Joins a gripper to a robot arm and leads heat from its power board into the arm. Heights run down from the arm's flange face.

- Arm: ISO 9409-1-50-4-M6. Four M6 threads on a 50 mm circle at 45°, 135°, 225° and 315°; 6 mm dowel on that circle at 0°; 31.5 mm pilot bore.
- Housing: tube, 70 mm outside, 63 mm bore, top edge at 2 mm. Radial holes for M3 countersunk screws at 6.7 mm, at 90°, 210° and 330°. A 2.1 mm hole for a locating pin in its rim, at radius 33.25 mm and 150°, 4.5 mm deep.
- Power board: top face at 19.8 mm. A soft heat pad, 23.8 mm across and 2 mm thick, lies at its centre and should be squeezed to 1.5 mm. Three screw heads, 2.4 mm high, stand on a 44 mm circle.
- Load: 12 N m of bending, in any attitude.
- The gripper must come off with the adapter left on the arm.
- 50 a year.

The part must carry load and heat, and nearly all of it is round, so it is turned from 6061 and then drilled.

A 2 mm disc lies between arm and housing. Below it a 62.95 mm plug fills the bore for 14 mm, which leaves room for radial M3 threads. A 2 mm pin in the disc clocks the housing.

The worst bending is across two opposite M6 screws, 50 mm apart, where 12 N m puts about 240 N on one. Their heads sit in 7 mm deep counterbores, clear of the board, and are reached once the gripper is off.

A central boss, 27.4 mm across, comes down to 18.3 mm, which squeezes the pad to 1.5 mm. It ends flat, and the squeeze alone holds the pad. Squeezed to 1.5 mm, the pad spreads from 23.8 to 27.5 mm, so a rim 25 mm inside would force about a sixth of it out underneath. A wider rim won't do, as it would hang 0.7 mm above the board, over header pins that are soldered in 14.5 mm from its centre. The plug itself stops at 16 mm, 1.4 mm above the board's screw heads. A 24 mm recess from the arm side takes out weight and leaves 9.3 mm of metal over the pad.

CAD program (OpenSCAD, mm):

```openscad
// Arm adapter. The arm's flange face lies at z = 448, with the arm above it.
// Plugs the housing, and takes the heat of the power board into the arm.

$fn = 96;
eps = 0.01;

FINGER_ANGLES = [90, 210, 330];
PRESS = 0.02;

BASE_D = 70;
BASE_BORE = 63;
HOUSING_TOP = 446;
FLANGE_FACE = 448;
SPIGOT_TOP = 390;
SPIGOT_PLAY = 0.05;
PORT_ANGLE = 150;
RIM_SCREW_Z = 441.3;
CLOCK_PIN_D = 2;
CLOCK_RADIUS = (BASE_D + BASE_BORE) / 4;

// ISO 9409-1-50-4-M6
ADAPTER_BOTTOM = 432;
ARM_PCD = 50;
ARM_PILOT = 31.5;
ARM_PILOT_HEIGHT = 3;
ARM_SCREW_SEAT = 439;
ARM_SCREW_ANGLES = [45, 135, 225, 315];
ARM_SCREW_HEAD_D = 10.5;
ARM_SCREW_CLEARANCE = 6.6;
ARM_DOWEL_D = 6;

MAIN_BOARD = 1.6;
LOW_STANDOFF = 20;
HIGH_STANDOFF = 15;
LOGIC_Z = SPIGOT_TOP + LOW_STANDOFF;
POWER_Z = LOGIC_Z + MAIN_BOARD + HIGH_STANDOFF;
HEAT_PAD_D = 23.8;
HEAT_PAD = 2;
HEAT_PAD_SQUEEZE = 0.5;
HEAT_BOSS_Z = POWER_Z + MAIN_BOARD + HEAT_PAD - HEAT_PAD_SQUEEZE;

RIM_THREAD_D = 3;
RIM_THREAD_PITCH = 0.5;
RIM_THREAD_DEPTH = 5.8;
RIM_HOLE_DEPTH = 7.5;

RECESS_D = 24;
RECESS_FLOOR = ARM_SCREW_SEAT;
HEAT_BOSS_D = HEAT_PAD_D + 3.6;  // the boss is flat, as the squeezed pad spreads to 27.5
PLUG_RADIUS = (BASE_BORE - SPIGOT_PLAY) / 2;
PILOT_RADIUS = (ARM_PILOT - 0.03) / 2;
PILOT_TOP = FLANGE_FACE + ARM_PILOT_HEIGHT;

module body() {
    rotate_extrude($fn = 192)
        polygon([
            [0, HEAT_BOSS_Z],
            // plug
            [HEAT_BOSS_D / 2, HEAT_BOSS_Z],
            [HEAT_BOSS_D / 2, ADAPTER_BOTTOM],
            [PLUG_RADIUS - 0.8, ADAPTER_BOTTOM],
            [PLUG_RADIUS, ADAPTER_BOTTOM + 0.8],
            [PLUG_RADIUS, HOUSING_TOP],
            [BASE_D / 2, HOUSING_TOP],
            // flange and pilot
            [BASE_D / 2, FLANGE_FACE - 0.4],
            [BASE_D / 2 - 0.4, FLANGE_FACE],
            [PILOT_RADIUS, FLANGE_FACE],
            [PILOT_RADIUS, PILOT_TOP - 0.5],
            [PILOT_RADIUS - 0.5, PILOT_TOP],
            // recess
            [RECESS_D / 2, PILOT_TOP],
            [RECESS_D / 2, RECESS_FLOOR],
            [0, RECESS_FLOOR]
        ]);
}

// A hole along z, open at both ends.
module through_hole(d, bottom, top) {
    translate([0, 0, bottom - eps])
        cylinder(d = d, h = top - bottom + 2 * eps);
}

module arm_screw_hole() {
    through_hole(ARM_SCREW_HEAD_D, ADAPTER_BOTTOM, ARM_SCREW_SEAT - eps);
    through_hole(ARM_SCREW_CLEARANCE, ARM_SCREW_SEAT - 0.5, FLANGE_FACE);
}

// A threaded blind hole with a drill point, from z = 0 upwards.
module rim_thread() {
    core = (RIM_THREAD_D - RIM_THREAD_PITCH) / 2;
    rotate_extrude()
        polygon([
            [0, -0.5],
            [RIM_THREAD_D / 2, -0.5],
            [RIM_THREAD_D / 2, RIM_THREAD_DEPTH],
            [core, RIM_THREAD_DEPTH],
            [core, RIM_HOLE_DEPTH],
            [0, RIM_HOLE_DEPTH + core * tan(20)]
        ]);
}

module arm_adapter() {
    difference() {
        body();

        for (a = ARM_SCREW_ANGLES)
            rotate([0, 0, a])
                translate([ARM_PCD / 2, 0, 0])
                    arm_screw_hole();

        // dowel hole
        translate([ARM_PCD / 2, 0, 0])
            through_hole(ARM_DOWEL_D - PRESS, ADAPTER_BOTTOM, FLANGE_FACE);

        // clock pin seat
        rotate([0, 0, PORT_ANGLE])
            translate([CLOCK_RADIUS, 0, 0])
                through_hole(CLOCK_PIN_D - PRESS, HOUSING_TOP, FLANGE_FACE);

        // rim threads, which point at the axis
        for (a = FINGER_ANGLES)
            rotate([0, 0, a])
                translate([BASE_BORE / 2, 0, RIM_SCREW_Z])
                    rotate([0, -90, 0])
                        rim_thread();
    }
}

arm_adapter();
```
